At the end of a camera arm, this part links the forearm to a ball joint that carries a 0.5 kg camera head, 44 mm further out and 80 mm below the wrist's axis. The forearm is 17 mm wide and high and ends in a half-thickness tongue 22 mm round; an M6 bolt squeezes it, a 1 mm disc and this part with 2,000 N, and an arc groove in the tongue, 7.3 mm from the axis, takes a 4 mm stop pin that belongs to this side. The ball joint is 17 mm in diameter, has an M5 thread in its top and hangs below, and must clear the forearm when the wrist is turned by 90° either way. A hand may pull on the camera with 50 N. Forty a year.

The piece is a tongue at one end and a flat bar at the other. The tongue is 22 mm round and 8 mm thick, cut back to 15 mm from the axis, so the forearm's disc turns past it with 4 mm to spare.

The bar is 17 mm wide like the ball joint, and 8 mm high. I put the ball joint 38 mm from the axis. Turned to a right angle, it still clears the forearm's round tongue, the nearest part, by 18.5 mm.

The weakest section is just behind the tongue, 8 × 8 mm. A sideways pull of 50 N on the camera, 69 mm further out and 83 mm lower, bends it with 3,450 / 85 = 41 MPa and twists it with 4,150 / 106 = 39 MPa, which together count as √(41² + 3 × 39²) = 79 MPa. 7075-T6 takes that six times over.

The stop pin is pressed into a hole 7.3 mm from the axis, where the bar begins and backs it. An M5 screw from above, through a 5.5 mm hole, holds the ball joint.

The part in CadQuery (millimetres):

```python
"""Wrist."""

import cadquery as cq

CLEAR = {3: 3.4, 4: 4.5, 5: 5.5, 6: 6.6, 8: 9, 10: 11, 12: 12.5}
DOWEL_FIT = 0.02

LINK_W = 17
DISC_D = 22
DISC_T = 1
DISC_STOP_R = 7.3
WRIST_L = 38
WRIST_PIN = (4, 12)
LAP_BORE = 6.1

lap = cq.Workplane("XZ", origin=(0, DISC_T / 2, 0))

arm = (
    cq.Workplane("XY", origin=(-WRIST_L - 9, 0, -1))
    .box(WRIST_L + 9, LINK_W, 8, centered=(False, True, False))
    .edges("<X and >Z")
    .fillet(3)
)

wrist = (
    cq.Workplane("XZ")
    .circle(DISC_D / 2)
    .extrude(LINK_W / 2, both=True)
    .union(arm)
    .edges("|Y")
    .edges(cq.selectors.BoxSelector((-DISC_D / 2, -1, -DISC_D / 2), (-1, 1, DISC_D / 2)))
    .fillet(3.5)
)

# Halves the joint's disc: the half on that side of the friction disc goes, as far as x = 15.
wrist = wrist.cut(lap.rect(2 * 15, 4 * DISC_D).extrude(LINK_W))

wrist = (
    wrist.copyWorkplane(lap)
    .pushPoints([(0, 0)])
    .hole(LAP_BORE, LINK_W / 2)
    .copyWorkplane(lap)
    .pushPoints([(-DISC_STOP_R, 0)])
    .hole(WRIST_PIN[0] - DOWEL_FIT, LINK_W / 2)
    .copyWorkplane(cq.Workplane("XY", origin=(0, 0, 7)))
    .pushPoints([(-WRIST_L, 0)])
    .hole(CLEAR[5], 8)
)

result = wrist
```
